- Ties together the ends of two parallel beams in a robot's panel gripper, and covers their sawn faces.
- Both beams are 40 x 40 mm slotted aluminium profile, cut flush. Their centres lie 105 mm apart, one above the other.
- Each beam has an M8 thread in its centre, 20 mm deep.
- Two tubular posts, 30 mm across with a 10 mm bore and 65 mm long, stand between the beams, 105 mm either side of the middle. An M8 screw through each clamps the beams onto it.
- Sideways acceleration shifts the lower beam against the upper one: up to 450 N at each beam end, across the beams.
- People reach round the gripper, so no sharp corners.
- The gripper's mass comes off the payload.
- Required: 2,000 a year, four for each gripper.

The plate is 40 x 145 mm, exactly the outline of the two beams and the gap between them. It hides both sawn ends and adds nothing to the width. Two 9 mm holes, 105 mm apart, take the M8 screws.

Across the beams the plate works in its own plane, where it is stiff. The side force bends it with 450 x 52.5 mm = 24 N m at each screw. With the hole taken off, the 8 mm thick section has about 2,100 mm³, so the stress is 11 MPa.

The screws are the weak spot: there is one in each beam, and it keeps the plate from turning only by friction. With 12 kN of preload, a friction of 0.15 and a mean radius of 8 mm, that is 14 N m, short of the 24. The plate alone can't keep the beams square, so the frame must not be used without its two posts. Each post takes 450 N, which is 450 x 32.5 mm = 15 N m at its ends; clamped with 8 kN, its 30 mm foot starts to lift only at 33 N m.

6061-T6 keeps it to about 0.12 kg. Laser cutting makes outline and holes without a tool. The corners have 3 mm radii, and tumbling rounds the edges that hands meet; a powder coat finishes it.

CAD program (build123d, mm):

```python
"""End plate."""

from build123d import *

CLEAR = {3: 3.4, 4: 4.5, 5: 5.5, 6: 6.6, 8: 9, 10: 11, 12: 13.5, 16: 17.5, 20: 22, 24: 26}
PROFILE = 40
BEAM_GAP = 105
END_PLATE_T = 8

with BuildPart() as plate:
    with BuildSketch():
        RectangleRounded(PROFILE, BEAM_GAP + PROFILE, 3)
        with GridLocations(0, BEAM_GAP, 1, 2):
            Circle(CLEAR[8] / 2, mode=Mode.SUBTRACT)
    extrude(amount=END_PLATE_T)

result = plate.part
```
